Job: carry one end of a door closer's shaft and seal it into the housing. Heights are from the housing's seat face, outward positive.

- Housing: seat Ø32; 30 degree lead-in; seal bore Ø22.6 to −3.5; M22 × 1 to −9.5. Seal: O-ring 20 × 1.5.
- Shaft: Ø11.96, turning slowly through 207 degrees, in a bought bronze bush 12 × 16 × 8. A thrust washer, Ø18, runs with its face at −8. Shaft seal: O-ring 11.5 × 2, outside the bush.
- A push-on cap, Ø29.1 inside, has three lugs reaching in to Ø28.2 at +3.2 to +3.4; it must snap on and pull off.
- On the other side of the closer an arm sweeps past at +7.5.

The worst radial load on the bush is about 3,400 N. Oil inside is at low pressure. Indoor use. Two per closer: 200,000 a year.

All the working surfaces are round and must share one axis, so the sleeve is turned from free-cutting steel bar, with the bush seat and seal bore cut in one chucking. Zinc protects the part that shows.

The Ø16 seat takes the bush over its full 8 mm; the load is then 3,400 / (12 × 8) = 35 MPa. The bush also closes the inner side of the shaft seal's pocket, so no retaining ring is needed. That pocket is Ø15.2, which squeezes the 2 mm cord to 1.62 mm, or 19%.

Outside, a groove Ø20.2 squeezes the housing seal by 20%. The Ø31 flange, 2 mm thick, stops on the seat.

Beyond the flange stands a rim, Ø28.8 with its underside at +4, over a Ø27.7 neck. The cap's lugs pass its sloped edge and catch beneath. Two 3 mm holes in the outer face take a pin spanner. The sleeve ends at +5.5, 2 mm short of the arm.

CAD program (CadQuery, mm):

```python
"""Sleeve."""

import cadquery as cq

GLAND_W = 2.2
GLAND_DEPTH = 1.2
SEAL_STEP = 0.6
LEAD_L = 1.1
GLAND_END = LEAD_L + GLAND_W
LAND_STEP = SEAL_STEP - 0.15
SLEEVE_D = 31
SLEEVE_FLANGE = 2
SLEEVE_THREAD = 22
SLEEVE_IN = 8
SLEEVE_OUT = 5.5
RIM_D, RIM_NECK, RIM_Z, SPANNER_PCD, SPANNER_HOLE, SPANNER_DEPTH = 28.8, 27.7, 4, 21, 3, 2.5
BUSH_D = 16
SEAL_BORE = 15.2
SEAL_W = 2.7
LIP_BORE = 12.4


def section(points):
    """Half section of a round piece, from (diameter, height) points about the Z axis."""
    return cq.Workplane("XZ").polyline([(d / 2, z) for d, z in points]).close()


def gland(thread):
    return thread + SEAL_STEP - 2 * GLAND_DEPTH


def gland_profile(thread, top):
    """From the sleeve's thread to its flange: the O-ring's groove, and a land that keeps the ring past the lead-in."""
    return [(thread, top - GLAND_END), (gland(thread), top - GLAND_END), (gland(thread), top - LEAD_L), (thread + LAND_STEP, top - LEAD_L), (thread + LAND_STEP, top)]


SLEEVE_NOSE = [(SLEEVE_THREAD - 1.4, -SLEEVE_IN), (SLEEVE_THREAD, 0.7 - SLEEVE_IN)]
SLEEVE_RIM = [(RIM_NECK + 0.2, SLEEVE_OUT), (RIM_D, SLEEVE_OUT - 1.1), (RIM_D, RIM_Z)]
SLEEVE_BORE = [(BUSH_D + 0.6, -SLEEVE_IN), (BUSH_D, 0.5 - SLEEVE_IN), (BUSH_D, 0), (SEAL_BORE, 0), (SEAL_BORE, SEAL_W), (LIP_BORE, SEAL_W), (LIP_BORE, SLEEVE_OUT)]

sleeve = (
    section([*SLEEVE_NOSE, *gland_profile(SLEEVE_THREAD, 0), (SLEEVE_D, 0), (SLEEVE_D, SLEEVE_FLANGE),
             (RIM_NECK, SLEEVE_FLANGE), (RIM_NECK, RIM_Z), *SLEEVE_RIM[::-1], *SLEEVE_BORE[::-1]])
    .revolve(360, (0, 0, 0), (0, 1, 0))
    .copyWorkplane(cq.Workplane("XY", origin=(0, 0, SLEEVE_OUT)))
    .polarArray(SPANNER_PCD / 2, 0, 360, 2)
    .hole(SPANNER_HOLE, SPANNER_DEPTH)
)

result = sleeve
```
